The fluid tank of a chiller, made of 304 stainless sheet, needs a permanent, leak-tight connection for 25.4 mm tube at two places: the return in its 5 mm rear end and the outlet in its 4 mm floor. One design should serve both.

- The tube outside has a 22.2 mm bore and needs a socket 15 mm deep, square to the wall.
- At the return, a second 25.4 mm pipe runs on from the wall into the tank. It must be held in line with the tube outside.
- At the outlet, the connection may not stand up above the tank's floor.
- The tank wears 20 mm of foam. The tube's own lagging must overlap the connection by at least 5 mm beyond it.
- Perfluoropolyether at 45 l/min, −20 to +80 °C, under 0.9 bar of nitrogen.
- The outlet tube pushes with 35 N as it warms.
- The holes in the tank can be cut to suit.
- 80 a year.

This is a turned boss in 304, the tank's own metal, so it can be TIG welded in and passivated with the tank.

A 31 mm spigot, 4 mm long, centres it in the wall. It ends flush with the 4 mm floor and 1 mm short of the inside of the 5 mm end. The 35 mm collar outside covers the edge of the hole and gives the weld a corner.

The outer socket is 25.5 mm across and 15 mm deep, which leaves the tube 0.1 mm of play. A second seat of the same diameter, 4 mm deep, is cut into the spigot from the tank side and centres the inner pipe. The seat alone doesn't hold it: past the 0.5 mm lead-in, the pipe can still lean by 0.1 / 3.5 = 0.029, or 1.6°. So it is set in line and welded to the end of the spigot before the boss goes into the wall, with a bead that stays within the spigot's 31 mm. At the outlet the seat is simply a wider mouth. Between the two seats an 11 mm long shoulder stops both tubes. Its 22 mm bore nearly matches the tube's, and the fluid passes at 750,000 / 380 = 2,000 mm/s.

The collar is 26 mm long, so it stands 6 mm out of the foam for the lagging to overlap.

The model, in build123d:

```python
"""Large tube boss. The seat in its back centres the return pipe."""

from collections import namedtuple
from build123d import *

UP, DOWN = Vector(0, 0, 1), Vector(0, 0, -1)
FRONT = Vector(1, 0, 0)
ORIGIN = Vector(0, 0, 0)
LOW = (Align.CENTER, Align.CENTER, Align.MIN)
EDGE = 0.8
LEAD_IN = 0.5
Stock = namedtuple("Stock", "d wall bend socket")  # bend: centre-line radius; socket: how deep it sits in a fitting
SS_1 = Stock(25.4, 1.6, 52, 15)
SOCKET_PLAY = 0.1
TANK_T = 4
BOSS_L, BOSS_WALL, BOSS_STEP = 26, 5, 2
RETURN_PILOT = 4


def at(point, way=UP, across=None):
    """A place whose z runs along way and whose x runs along across; on a wall its y points up."""
    way = Vector(way).normalized()
    if across is None:
        across = FRONT if abs(way.Z) > 0.999 else UP.cross(way)
    return Location(Plane(Vector(point), x_dir=across, z_dir=way))


def start_of(start, way):
    return Vector(way) * start if isinstance(start, (int, float)) else Vector(start)


def boss(d, length, start=0, way=UP, mode=Mode.ADD):
    """A round of that length along way, from a point or from a distance along way."""
    with Locations(at(start_of(start, way), way)):
        Cylinder(d / 2, length, align=LOW, mode=mode)


def bore(d, length, start=0, way=UP):
    boss(d, length, start, way, Mode.SUBTRACT)


def counterbore(d, depth, start=0, way=UP):
    """A flat-bottomed bore with a lead-in at its mouth."""
    turned((0, 0), (d / 2 + LEAD_IN, 0), (d / 2, LEAD_IN), (d / 2, depth), (0, depth), start=start_of(start, way), way=way, mode=Mode.SUBTRACT)


def passage(stock):
    """The drill that carries a tube's bore on through a fitting."""
    return round(2 * (stock.d - 2 * stock.wall)) / 2


def turned(*profile, start=ORIGIN, way=UP, mode=Mode.ADD):
    """Revolves (radius, height) corners about way."""
    with BuildSketch(Plane(at(start, way) * Location(Plane.XZ))) as section:
        Polygon(*profile, align=None)
    revolve(section.sketch, Axis(start, way), mode=mode)


def spigot(size):
    """The diameter by which a boss for that tube or thread sits in the tank's wall."""
    return round(size.d) + 2 * (BOSS_WALL - BOSS_STEP)


def collar(size):
    return round(size.d) + 2 * BOSS_WALL


def tank_boss(size):
    """A weld boss for a tube or a pipe thread; z = 0 is the outside of the wall."""
    with BuildPart() as part:
        boss(collar(size), BOSS_L)
        boss(spigot(size), TANK_T, -TANK_T)
        rims = part.edges().filter_by(GeomType.CIRCLE).sort_by(Axis.Z)
        chamfer([rims[0], rims[-1]], EDGE)
        if isinstance(size, Stock):
            bore(passage(size), BOSS_L + TANK_T, -TANK_T)
            counterbore(size.d + SOCKET_PLAY, size.socket, UP * BOSS_L, DOWN)
        else:
            counterbore(size.d, BOSS_L + TANK_T, UP * BOSS_L, DOWN)
    return part.part


with BuildPart() as part:
    add(tank_boss(SS_1))
    counterbore(SS_1.d + SOCKET_PLAY, RETURN_PILOT, -TANK_T)

result = part.part
```
